One half of the gearbox in a toy robot's boot. Origin: the upper gear shaft in the gearbox's middle plane; a runs along the motor to the heel, b up, c outward; mm.

- Gear shaft, 2 mm, knurled, fixed here at (0, 0); it must stand square while gears are stacked on it.
- Axle, 2 mm, turns at (0, -10), with up to 60 N mm.
- Gears on both: 15.7 across, reaching c = 7.75; tooth forces to 8 N.
- Motor: 15.1 high, 20.1 across, 25 long, front face a = -11.6, boss 6.1; at its rear a bearing, 6.1 across and 1.5 long, and terminals, 2 high and 3 long, at c = ±6.6.
- Ankle pins, 3 mm, fixed at (-12.3, 15.0) and (-0.5, 12.9); the bars on them are 11 and 7 wide.
- Cover: ST2.2 screws into this half at (-14.2, -11.3) and (-28, 11.3).
- Boot: clamps a 1.6 thick ear, its underside at (-18, -8.3), c = 16, tilted 10°.
- Outside, a wheel's disc turns at c = 10.7.

200,000 a year.

Most of the drive is located by this half, so it is one acetal moulding, parted in the joint face. The axle runs straight in a 2.15 mm bore, without a bearing.

The shaft's seat is 1.98 mm, a press for its knurl. A 1.2 mm wall alone would hold it badly, so a boss outside doubles the bore to 2.4 mm; the lead-in takes 0.3 mm of it and the chamfer on the shaft's end 0.2 mm, so 1.9 mm grip. The boss ends at c = 10.3 and clears the wheel's disc by 0.4 mm.

The gear room has a radius of 8.3 mm round gears of 7.85. The motor is wider than the room, so its round side stands in a window in the wall; a cross wall locates its face and boss.

A cheek rises above the motor for the ankle pins. Their bores are 2.95 mm, tight on 3 mm pins, and bosses reach in to within 0.15 mm of each bar. The ear for the boot has a slot that is open outward, so the mould draws it without a slide; its screw goes in last, from below. The cover's screws cut their thread in pilot holes here.

CAD program (CadQuery, mm):

```python
"""Gearbox case."""

import math
import cadquery as cq

X = cq.Vector(1, 0, 0)
Z = cq.Vector(0, 0, 1)
WALL = 1.6
DRAFT = 1
FINE_DRAFT = 0.6  # on bosses, ribs and bores
SLOPE = math.tan(math.radians(DRAFT))
LEAD_IN = 0.3  # at the mouth of a bore
SCREW_LONG = 8
PILOT, CLEARANCE = 1.7, 2.5
BOSS_D = 4.4
ANKLE_Z = 33.5
BAR_SPACING = 12
PIN_D = 3
PIN_PRESS = 0.05
ANKLE_PIN_L = 16
ANKLE_EYE_D = 5.8
BAR_EYE_L = (11, 7)
SOLE_SCREW = (16, -1.5)
MODULE = 0.5
SMALL_TEETH = 10
LARGE_TEETH = 30
GEAR_CENTRES = MODULE * (SMALL_TEETH + LARGE_TEETH) / 2
SHAFT_BORE, KNURL_BORE = 2.15, 1.98
WHEEL_D = 22
AXLE_Y = 16.5
BOX_TILT, BOX_INNER, BOX_WALL, GEAR_ROOM_R, SHAFT_BOSS_H = 10, 7.9, 1.2, 8.3, 1.2
MOTOR_FACE = 11.6
BOX_SCREWS, BOX_EAR_Z = ((-14.2, -11.3), (-28, 11.3)), 9.6
MOTOR_FLATS = 15.1
MOTOR_L = 25
MOTOR_BOSS_D = 6.1


def post(start, way, length, d, draft=FINE_DRAFT):
    """A round boss, pin or hole: d across where it starts, widening by the draft on its way."""
    if not draft:
        return cq.Solid.makeCylinder(d / 2, length, start, way)
    return cq.Solid.makeCone(d / 2, d / 2 + length * math.tan(math.radians(draft)), length, start, way)


def pilot(start, way, depth):
    """The hole that a screw cuts its thread in."""
    return post(start, way, depth, PILOT + 0.05, -FINE_DRAFT)


def lead_in(mouth, way, d):
    """The chamfer at the mouth of a bore that runs along way."""
    return cq.Solid.makeCone(d / 2 + LEAD_IN, d / 2 - LEAD_IN, 2 * LEAD_IN, mouth, way)


def slab(xs, ys, zs, way, draft=FINE_DRAFT):
    """A rib or pocket between three pairs of limits, narrowing by the draft along way."""
    way = way.toTuple()
    spans, axis = [sorted(s) for s in (xs, ys, zs)], [round(abs(v)) for v in way].index(1)
    start, end = spans.pop(axis)[::round(sum(way))]
    wires = []
    for place, less in ((start, 0), (end, abs(end - start) * math.tan(math.radians(draft)))):
        (a, b), (c, d) = ((low + less, high - less) for low, high in spans)
        points = [(*p[:axis], place, *p[axis:]) for p in ((a, c), (b, c), (b, d), (a, d))]
        wires.append(cq.Wire.makePolygon(points, close=True))
    return cq.Solid.makeLoft(wires, True)


def both(size, middle=0.0):
    return middle - size / 2, middle + size / 2


BOX_OUTER = BOX_INNER + BOX_WALL
TILT = math.radians(BOX_TILT)
BOX_PLACE = cq.Location(cq.Plane(
    origin=(0, AXLE_Y - GEAR_CENTRES * math.sin(TILT), WHEEL_D / 2 + GEAR_CENTRES * math.cos(TILT)),
    xDir=(0, math.cos(TILT), math.sin(TILT)),
    normal=(1, 0, 0),
))
ANKLE_EYES = [(BOX_PLACE.inverse * cq.Location((0, y, ANKLE_Z))).toTuple()[0] for y in (0, BAR_SPACING)]
MOTOR_ROOM = MOTOR_FLATS + 0.2


def box_outline(z, grow):
    """The round gear room, with the motor's room running off to -X."""
    r, h = GEAR_ROOM_R + grow, MOTOR_ROOM / 2 + grow
    end = -(MOTOR_FACE + MOTOR_L + 0.1 + grow)
    corner = (-math.sqrt(r**2 - h**2), h)
    return (
        cq.Workplane("XY", origin=(0, 0, z))
        .moveTo(*corner)
        .lineTo(end, h)
        .lineTo(end, -h)
        .lineTo(-r, -h)
        .lineTo(-r, -GEAR_CENTRES)
        .threePointArc((0, -GEAR_CENTRES - r), (r, -GEAR_CENTRES))
        .lineTo(r, 0)
        .threePointArc((0, r), corner)
        .close()
        .val()
    )


def box_body(grow):
    """A half of the gearbox, or with grow 0 the room in it."""
    depth = BOX_INNER + grow
    return cq.Solid.makeLoft(
        [box_outline(0 if grow else -1, grow + 0.05), box_outline(depth, grow + 0.05 - depth * SLOPE * 0.7)], True
    )


def box_lug(z, thickness, grow=0.0, draft=0):
    """The cheek that carries the ankle pins."""
    (front, rear), wires = ANKLE_EYES, []
    for level, more in ((z, 0), (z - thickness, thickness * math.tan(math.radians(draft)))):
        foot, rim = MOTOR_ROOM / 2 - more, 3.6 + grow + more
        lug = cq.Wire.makePolygon(
            [
                (front[0] - 3.4 - rim, foot, level),
                (rear[0] + rim, foot, level),
                (rear[0] + rim, rear[1] + rim, level),
                (front[0] - rim, front[1] + rim, level),
            ],
            close=True,
        )
        wires.append(lug.fillet2D(3 + more, sorted(lug.Vertices(), key=lambda v: v.Y)[-2:]))
    return cq.Solid.makeLoft(wires, True)


rear = -MOTOR_FACE - MOTOR_L
ear_y, ear_tip = SOLE_SCREW[1], SOLE_SCREW[0] + 2.4
ear = slab((BOX_OUTER - 0.5, ear_tip), both(6, ear_y), (BOX_EAR_Z - 0.07, BOX_EAR_Z + WALL + 0.07), X)
ear = ear.cut(slab((SOLE_SCREW[0] - CLEARANCE / 2, 22), both(CLEARANCE + 0.2, ear_y), both(6, BOX_EAR_Z), -X))
lug_height = SCREW_LONG - WALL + 1
# under the cheek the wall is drawn the other way
pad = cq.Solid.makeLoft([box_outline(0, BOX_WALL + 0.09), box_outline(BOX_INNER + 0.5, BOX_WALL + 0.19)], True)
pad = pad.intersect(box_lug(BOX_OUTER, BOX_OUTER, -0.05, -DRAFT))
# the ankle pins are tight in both halves; the gears are stacked in the case, on its shaft and the axle
seats = [((x, y, length / 2 + 0.15), PIN_D - PIN_PRESS, ANKLE_PIN_L / 2 + 0.1)
         for (x, y, _), length in zip(ANKLE_EYES, BAR_EYE_L)]
seats += [((0, 0, BOX_INNER), KNURL_BORE, BOX_OUTER + SHAFT_BOSS_H),
          ((0, -GEAR_CENTRES, BOX_INNER), SHAFT_BORE, BOX_OUTER)]

half = cq.Workplane(obj=box_body(BOX_WALL)).union(box_lug(BOX_OUTER, BOX_WALL)).union(pad)
eye_x, eye_y, _ = ANKLE_EYES[1]
half = half.union(slab(both(ANKLE_EYE_D - 1.4, eye_x), (MOTOR_ROOM / 2, eye_y),
                       (BAR_EYE_L[1] / 2 + 0.15, BOX_INNER + 0.1), -Z))
for (x, y, _), length in zip(ANKLE_EYES, BAR_EYE_L):
    half = half.union(post((x, y, length / 2 + 0.15), Z, BOX_INNER - length / 2, ANKLE_EYE_D - 0.2))
for x, y in BOX_SCREWS:
    half = half.union(post((x, y, 0), Z, lug_height, BOSS_D + 0.6, -FINE_DRAFT))
    half = half.union(slab(both(3.4, x), (y, math.copysign(MOTOR_ROOM / 2 + 0.5, y)), (0, lug_height - 0.1), Z))
half = half.union(ear.moved(BOX_PLACE.inverse))
half = half.cut(box_body(0))
half = half.union(slab((-MOTOR_FACE - 0.05, -MOTOR_FACE + BOX_WALL + 0.1), both(MOTOR_ROOM + 1),
                       (BOX_INNER + 0.2, 0), -Z))  # the motor's seat
# a boss holds the shaft square while the gears go on
half = half.union(post((0, 0, BOX_OUTER), Z, SHAFT_BOSS_H, BOSS_D, -DRAFT))
half = half.cut(post((-MOTOR_FACE - 1, 0, 0), X, 4, MOTOR_BOSS_D + 0.1, 0))
half = half.cut(slab((rear - 0.1, -MOTOR_FACE - 0.05), both(12.6), (4, 20), Z, 0))  # the can's round side
half = half.cut(slab((rear - 3, rear + 1), both(6.8), (-1, BOX_INNER - 0.4), Z))  # rear bearing and terminals
for mouth, d, end in seats:
    half = half.cut(post((*mouth[:2], 0), Z, end, d, 0)).cut(lead_in(mouth, Z, d))
for x, y in BOX_SCREWS:
    half = half.cut(pilot((x, y, 0), Z, 8))

result = half
```
